- Part of a slipping clutch between a bronze worm wheel and its shaft, in a robot's elbow. 80 a year, two in each robot.
- The plate turns with the shaft. One side rubs on the wheel's web, the other on a bronze disc 62 mm across and 1.5 mm thick.
- Both lie in the wheel's recess, 63.5 mm across and 5 mm deep.
- Shaft: 30 mm, alloy steel, with four round flutes of 11 mm diameter. Their centres lie on a 36.5 mm circle, every 90°.
- The clutch slips at 230 N m under 16 kN. This plate passes a third of that, 77 N m.
- It must slide along the shaft as the faces wear.
- Greased, -20 to 45 °C.

The drive into the shaft decides the material. The flutes are only about 2 mm deep: 77 N m at a radius of 14 mm is 5.5 kN, or 1,375 N on each of four lugs. On a plate 2 mm thick that is about 330 MPa. Mild steel would be beaten out, so I use C45 and harden it. Hardness also gives the bronze a partner that it can't score.

The blank is cut by laser, hardened, then ground flat on both faces, since hardening warps a thin disc. Tumbling breaks the edges.

Its outside is 62 mm, like the bronze disc, which leaves 0.75 mm all round in the recess. The hole is 30.3 mm, with four round-nosed lugs that fill the flutes with 0.3 mm of play on their diameter; the plate slides freely. With 2 mm here and 1.5 mm for the disc, 1.5 mm of the recess remains.

The part in build123d (millimetres):

```python
"""Elbow inner plate."""

import math
from functools import cache
from typing import NamedTuple
from build123d import *

CUT_PLAY = 0.3


class Worm(NamedTuple):
    """A worm along z, its motor toward +z."""
    module: float
    pitch_d: float
    thread: float  # half the length
    bearing: tuple  # bore, outside, width
    far: float  # to the shoulders
    near: float
    motor_face: float
    input: tuple  # shaft, key, depth of the bore
    screws: tuple  # of the motor's flange
    screw_m: int
    collar: tuple = ()  # diameter, length: at the shoulders, where the neck is too thin to back the bearings


class Joint(NamedTuple):
    """A worm joint: z is the axis, the output toward +z, the wheel at z = 0, the worm on the +y side."""
    worm: Worm
    teeth: int
    wheel_w: float
    web: float
    inner: float  # the clutch's pack, on each side of the web: inner plate, lining, pressure plate
    lining: float
    plate: float
    spacer: float
    clutch_d: float
    flutes: tuple  # diameter, circle
    spring: tuple  # outside, bore, thickness, height of one as fitted
    springs: int  # nested
    nut: tuple  # outside, height, pitch
    tab: tuple  # of the washer, to DIN 5406: width, distance from the axis
    z_ring: float  # the shaft's shoulder for the encoder's ring
    z_tail: float
    main: tuple
    seal: tuple
    tail: tuple
    flange: tuple  # outside, thickness
    bolts: tuple  # thread, circle
    dowel: tuple  # diameter, length
    bore: float
    magnet: tuple  # bore, outside
    drum_r: float
    half: float  # of the housing's thickness
    cover_t: float

    centre = property(lambda j: (j.worm.module * j.teeth + j.worm.pitch_d) / 2)
    room_r = property(lambda j: j.worm.module * (j.teeth + 2) / 2 + 1)
    recess_d = property(lambda j: j.clutch_d + 1.5)
    groove_d = property(lambda j: 2 * (j.room_r - 0.78 * ORING_CORD))
    z_lining = property(lambda j: j.web / 2 + j.inner)
    z_plate = property(lambda j: j.z_lining + j.lining + j.plate)
    z_main = property(lambda j: j.z_plate + j.spacer)
    z_face = property(lambda j: j.z_main + j.main[2] + j.seal[2] + 0.5)
    z_flange = property(lambda j: j.z_face + 1)
    z_nut = property(lambda j: -j.z_plate - j.spring[3] - (j.springs - 1) * j.spring[2] - TAB_WASHER_T)
    z_thread = property(lambda j: j.z_nut + 2.5)
    z_floor = property(lambda j: j.z_ring - MAGNET_T - AIR_GAP - READ_HEAD[2])
    z_cover = property(lambda j: -j.half - j.cover_t)
    z_boss = property(lambda j: j.z_tail - j.tail[2] - TAIL_LIP)
    boss_d = property(lambda j: j.tail[1] + 8)
    z_duct = property(lambda j: (j.z_boss + j.z_cover - CAP_ROOM[1]) / 2)
    head_r = property(lambda j: j.magnet[1] / 2)
    slot = property(lambda j: (j.tab[0] + 0.2, j.tab[1] - 0.3))


TAB_WASHER_T = 1.25
MAGNET_T = 1.5
AIR_GAP = 0.5
READ_HEAD = (12, 16, 2.5)
TAIL_LIP = 1.5
BIG_WORM = Worm(2, 24, 16, (17, 35, 10), 30, 39, 52, (10, 3, 20), tuple((x, y) for x in (-20.5, 20.5) for y in (-20.5, 20.5)), 4, collar=(19.5, 3))
MEDIUM = Joint(BIG_WORM, teeth=40, wheel_w=16, web=6, inner=2, lining=1.5, plate=3, spacer=1, clutch_d=62, flutes=(11, 36.5), spring=(60, 30.5, 2.5, 3), springs=2, nut=(45, 7, 1.5), tab=(5, 12.5), z_ring=-24, z_tail=-26,
               main=(30, 55, 13), seal=(35, 47, 5), tail=(25, 47, 12), flange=(64, 8), bolts=(5, 50), dowel=(6, 14), bore=16, magnet=(48, 62), drum_r=52, half=25, cover_t=11)
FLUTE_ANGLES = range(45, 360, 90)
ORING_CORD = 1.5
CAP_ROOM = (72, 5)
ADD = Mode.ADD
CUT = Mode.SUBTRACT


def polar(r, angle):
    return r * math.cos(math.radians(angle)), r * math.sin(math.radians(angle))


def disc(d, at=(0, 0)):
    return Face(Wire.make_circle(d / 2, Plane((*at, 0))))


def prism(faces, z0, z1, on=Plane.XY, mode=ADD):
    """Extrudes a face, or several, from z0 to z1 above the plane."""
    extrude([on.offset(z0).location * f for f in (faces if isinstance(faces, list) else [faces])], amount=z1 - z0, dir=on.z_dir, mode=mode)


def circle_of(d, angles):
    return [polar(d / 2, a) for a in angles]


def flutes(j, play=0):
    """Four along the shaft; the clutch plates' lugs run in them."""
    return [disc(j.flutes[0] - play, at) for at in circle_of(j.flutes[1], FLUTE_ANGLES)]


def clutch_plate(j, thickness):
    with BuildPart() as plate:
        prism(disc(j.clutch_d), 0, thickness)
        prism(disc(j.main[0] + CUT_PLAY).cut(*flutes(j, CUT_PLAY)).face(), 0, thickness, mode=CUT)
    return plate.part


@cache
def make_elbow_inner_plate():
    return clutch_plate(MEDIUM, MEDIUM.inner)


result = make_elbow_inner_plate()
```
